Please design the lower front of an instrument's hood, the strip between its foot and its window. Seen from the side, the hood's outer line rises straight for 111 mm from the foot and then runs into an arc of 800 radius. The window opening starts 1.4 degrees up that arc, where the upper skin, 4 thick, joins on. Cheeks close the hood at 195 either side of the middle. The window pane is bonded behind, and needs about 12 mm of lap. A band covers the outside up to 72 above the foot. A handle is held through it by M3 screws at x ±55, 29 up; lifting the hood there takes about 15 N. A name badge of 98 x 20 has to sit where hands and cloths won't peel it. A small magnet goes on the back. Quantity: 100 a year, wiped down often.

Sheet suits a long strip with one gentle curve. I cut it from 4 mm ABS, the same thickness as the skin above, so the two meet flush inside and out and can be solvent-cemented edge to edge. It is 390 wide, to fit between the cheeks.

The lower 111 mm stays flat, which gives band, handle and magnet a plain face. Only the top 20 mm is formed hot to the 800 radius. There the pane follows the back of the strip and is bonded to it.

Two 4 mm holes let the handle's M3 screws through with some play for the cemented joints. The badge gets a recess 98.6 x 20.6 and 1 mm deep, from 85.7 to 106.3 up, so it is clear of the band and its edges are sheltered. That leaves 3 mm of wall. The recess is 0.3 larger than the badge on each side: at exactly the badge's size the badge would have no play, and the paint on the recess's walls would make it tighter still. I ask the badge's designer to round its corners to 2, as the recess's are; square ones would foul them by 0.4. The recess is milled after forming and the outside is painted.

CAD program (FreeCAD, mm):

```python
"""Hood sill, built where it stands in the instrument: x to the right from the hood's middle, y to the back, z up from the bench.

Its foot is at y = -174.1, z = 133.2; from there it leans 11 degrees to the front as it rises.
"""

import FreeCAD as App
import Part
from FreeCAD import Vector
from math import cos, radians, sin, tan

BACK = Vector(0, 1, 0)
SIDES = (-1, 1)
SLOPE_ANGLE, SLOPE_Y, SLOPE_Z = 20, -284, 90
BUMPER_H = 3
HOOD_W = 416
HOOD_T = 4
CHEEK_RIM = 13
FACE_R, FACE_Y, FACE_Z, FACE_ARC = 800, -210, 395, (-11, 15.8)  # the front's radius, foremost point and angles
WINDOW_ARC = (-9.6, FACE_ARC[1])
HANDLE_SCREW = (55, 29)
BADGE, BADGE_DEPTH = (-184.3, -85.7, 85.7, 106.3), 1  # recess in the sill, 0.3 larger all round than the badge: x, and height up the sill


def slope_z(y, lift=0):
    return SLOPE_Z + (y - SLOPE_Y) * tan(radians(SLOPE_ANGLE)) + lift / cos(radians(SLOPE_ANGLE))


def on_face(angle, depth=0):
    """The point at x = 0 on the hood's front arc, or depth behind it."""
    r = FACE_R - depth
    return Vector(0, FACE_Y + FACE_R - r * cos(radians(angle)), FACE_Z + r * sin(radians(angle)))


LEAN = Vector(0, sin(radians(FACE_ARC[0])), cos(radians(FACE_ARC[0])))  # up the sill
SILL_L = (on_face(FACE_ARC[0]).z - slope_z(on_face(FACE_ARC[0]).y, BUMPER_H)) / (LEAN.z - LEAN.y * tan(radians(SLOPE_ANGLE)))
SILL_FOOT = on_face(FACE_ARC[0]) - LEAN * SILL_L
SILL = App.Placement(SILL_FOOT, App.Rotation(Vector(1, 0, 0), -FACE_ARC[0]))


def hood_front():  # in two, cemented at the window's lower edge
    low, high = FACE_ARC[0], WINDOW_ARC[0]
    mid = (low + high) / 2
    back_foot = on_face(low, HOOD_T) - LEAN * SILL_L
    section = Part.Wire([
        Part.LineSegment(SILL_FOOT, on_face(low)).toShape(),
        Part.Arc(on_face(low), on_face(mid), on_face(high)).toShape(),
        Part.LineSegment(on_face(high), on_face(high, HOOD_T)).toShape(),
        Part.Arc(on_face(high, HOOD_T), on_face(mid, HOOD_T), on_face(low, HOOD_T)).toShape(),
        Part.LineSegment(on_face(low, HOOD_T), back_foot).toShape(),
        Part.LineSegment(back_foot, SILL_FOOT).toShape(),
    ])
    half = HOOD_W / 2 - CHEEK_RIM
    face = Part.Face(section)
    face.translate(Vector(-half, 0, 0))
    return face.extrude(Vector(2 * half, 0, 0))


handle_holes = [
    Part.makeCylinder(4 / 2, HOOD_T + 2, Vector(s * HANDLE_SCREW[0], -1, HANDLE_SCREW[1]), BACK)
    for s in SIDES
]

x0, x1, z0, z1 = BADGE
recess = Part.makeBox(x1 - x0, BADGE_DEPTH + 1, z1 - z0, Vector(x0, -1, z0))
recess = recess.makeFillet(2, [e for e in recess.Edges if e.BoundBox.YLength > 1])

sill = hood_front()
for tool in handle_holes + [recess]:
    sill = sill.cut(tool.transformed(SILL.toMatrix()))

result = sill
Part.show(result)
```
